A drone's flight battery is changed on site many times a day. Design the shelf that it rests on, for 500 craft a year.

Datum: centre of the shelf, x across the craft, y along it.
- Battery: 148 mm along y, 46 mm wide, 33 mm high, 540 g; about 16 N in a firm landing. It lies on a 44 x 90 mm foam pad.
- Two hook-and-loop straps, 20 mm wide and 1.2 mm thick, hold it at y = ±16 and pass under the shelf.
- Two rails, 8 mm wide, support the shelf at x = ±53, with M3 threads at y = ±18.
- Upright frames stand at y = ±35. Between x = -44 and 44 they are open.
- A radio receiver, 36 x 22 mm, is taped underneath at y = 46, in reach from behind.

Keep it light and do not screen the receiver.

The shelf carries a light pack and must not screen a radio, so I route it from 2 mm glass-epoxy sheet.

The main part is 124 x 62 mm. It covers both rails and stays 4 mm clear of each frame. A tongue 60 mm wide and 116 mm long overall runs out through the frames' openings with 14 mm to spare on each side. It supports the pack further along its length, and its rear end gives the receiver a place behind the frame.

Four slots, 3 x 21 mm, take the straps. They lie 47.2 mm apart, the pack's width plus one strap thickness, so the straps rise close along its sides and hold it sideways.

Two windows of 16 x 44 mm between the slots and the rails save about 5 g. Almost 6 mm of laminate remains beside the slots. Four 3.2 mm holes take the rail screws, all outside the pack's width.

CAD program (CadQuery, mm):

```python
"""Battery shelf."""

import cadquery as cq

SHEET = 2  # black glass-epoxy
M3_CLEAR = 3.2
CUTTER_R = 1.2  # least inside corner of a routed plate
RAIL_AT = (53, 239)
RAIL_SCREW_Y = 18
SHELF, SHELF_TONGUE, SHELF_WINDOW = (124, 62), (60, 116), (39, 16, 44)  # the pack lies fore and aft, and draws out forward between the uprights
BATTERY = (148, 46, 33)
STRAP_Y, STRAP_W, STRAP_T = 16, 20, 1.2

strap_slots = (
    cq.Workplane("XY")
    .rarray(BATTERY[1] + STRAP_T, 2 * STRAP_Y, 2, 2)
    .rect(3, STRAP_W + 1)
    .extrude(SHEET)
    .edges("|Z")
    .fillet(CUTTER_R)
)
windows = (
    cq.Workplane("XY")
    .pushPoints([(-SHELF_WINDOW[0], 0), (SHELF_WINDOW[0], 0)])
    .rect(*SHELF_WINDOW[1:])
    .extrude(SHEET)
    .edges("|Z")
    .fillet(5)
)

shelf = (
    cq.Workplane("XY")
    .rect(*SHELF)
    .extrude(SHEET)
    .union(cq.Workplane("XY").rect(*SHELF_TONGUE).extrude(SHEET))
    .edges("|Z")
    .fillet(3)
    .cut(strap_slots)
    .cut(windows)
    .faces(">Z")
    .workplane(origin=(0, 0, SHEET))
    .rarray(2 * RAIL_AT[0], 2 * RAIL_SCREW_Y, 2, 2)
    .hole(M3_CLEAR)
)

result = shelf
```
